The floor and roof of a server's drive cage span 433 mm and need holding at the right distance between the side walls, or the carriers will bind or rattle. Design the piece that ties them together. y runs back from the rack's mounting face.
- Floor and roof: 1 mm galvanised steel, inner faces 72.3 apart, from y = 7 to 125. A flange with an inside bend radius of 1.2 closes the rear at y = 124.
- Each has four slots, 1.2 x 7.3: two for each tying piece, centred at y = 14 and 113.
- Guide tabs on either side leave a gap 1.4 mm wide.
- Beyond the floor and roof there is room for 1.5 mm.
- The joint is permanent and must hold both ways, pushed and pulled.
- Two per server, 6,000 a year.

In a 1.4 mm gap only a flat sheet fits, so this is a plain 1 mm galvanised blank with no bends, cut in one stroke of a plain blanking die, as it has no holes.

Its body is 72.3 mm high, and the shoulders beside the tongues set the distance between floor and roof. It runs from y = 8 to 118, clear of the cage's front edge and of the bend at the rear.

To hold against pulling, four 7 mm tongues pass through the slots and are staked. Each spreads to 9 mm wide and 1 mm high outside the sheet, so it overlaps the 7.3 mm slot by 0.85 mm at each end and stays within the 1.5 mm of room. That needs no rivets or screws, which would have no flange to sit on.

Top and bottom are alike, so it cannot be fitted upside down.

The model, in CadQuery:

```python
"""Cage divider. Its tongues are staked over floor and roof, and tie them together; without spread, as stamped.

Drawn lying flat: X is the brief's y, and Y is the height from midway between floor and roof.
"""

import cadquery as cq

T = 1
CAGE_Y = (7, 125)
CAGE_H = 72.3
DIVIDER_TAB_YS = (14, 113)
TONGUE = 7

spread = 2

x0, x1 = CAGE_Y[0] + 1, CAGE_Y[1] - 7
head = 9 / (TONGUE + spread)
head_y = CAGE_H / 2 + T + head / 2

plate = cq.Workplane("XY").center((x0 + x1) / 2, 0).rect(x1 - x0, CAGE_H).extrude(T / 2, both=True)

# Each strip runs through the plate and stands out as a tongue at both ends
tongues = (
    cq.Workplane("XY")
    .pushPoints([(y, 0) for y in DIVIDER_TAB_YS])
    .rect(TONGUE, CAGE_H + 2 * T)
    .extrude(T / 2, both=True)
)
heads = (
    cq.Workplane("XY")
    .pushPoints([(y, side * head_y) for y in DIVIDER_TAB_YS for side in (-1, 1)])
    .rect(TONGUE + spread, head)
    .extrude(T / 2, both=True)
)

result = plate.union(tongues).union(heads)
```
